Two rails carry a camera shelf on a boat's mast, and their forward ends stand free. Close the frame between them.

The rails are polished 316 stainless tube, 42 x 2 mm. They run parallel with their axes 500 mm apart, and both axes end at the same station, which is your datum. Their ends are already cut at 45 degrees, facing inward. The shelf, a 1.9 mm stainless sheet, is laid on top of the frame and welded along it. Its top is 23 mm above the rails' axes.

A camera of about 1 kg hangs from the shelf, 70 mm behind the datum. At 4 g it pulls with 40 N. The frame stands in salt spray and isn't painted. We need twelve a year.

Strength hardly matters: 40 N in the middle of 500 mm is 5 N m, or 2 MPa in a 42 x 2 mm tube. The joints decide the piece.

The rails end in 45 degree cuts, so a tube of the same 42 mm diameter, cut at 45 degrees too, meets them edge to edge all round. It also brings its top level with theirs, 21 mm above the axes, so the 1.9 mm shelf lies flat on all three. A thinner tube would leave steps at the corners and a gap under the sheet.

Between the nodes the tube measures 500 mm. That makes 542 mm along its outer side and 458 mm along its inner side. Both cuts are square to the same plane, so the saw keeps a single setting and the tube is turned half round between them.

The material is 316 like the rails, for the weld and for the spray. It is polished with the frame.

The part in CadQuery (millimetres):

```python
"""Nose tube. Its origin is the end of the starboard rail's axis; z runs along the tube to port, x aft and y up."""

import cadquery as cq

MAST_D, MAST_WALL = 42, 2
SHELF_Y = 250

length = 2 * SHELF_Y

# Both ends are mitred at 45 degrees to meet the rails, which run aft
mitres = (
    cq.Workplane("XZ")
    .polyline([
        (-MAST_D, -MAST_D),
        (MAST_D, MAST_D),
        (MAST_D, length - MAST_D),
        (-MAST_D, length + MAST_D),
    ])
    .close()
    .extrude(MAST_D, both=True)
)

result = (
    cq.Workplane("XY")
    .workplane(offset=-2 * MAST_D)
    .circle(MAST_D / 2)
    .circle(MAST_D / 2 - MAST_WALL)
    .extrude(length + 4 * MAST_D)
    .intersect(mitres)
)
```
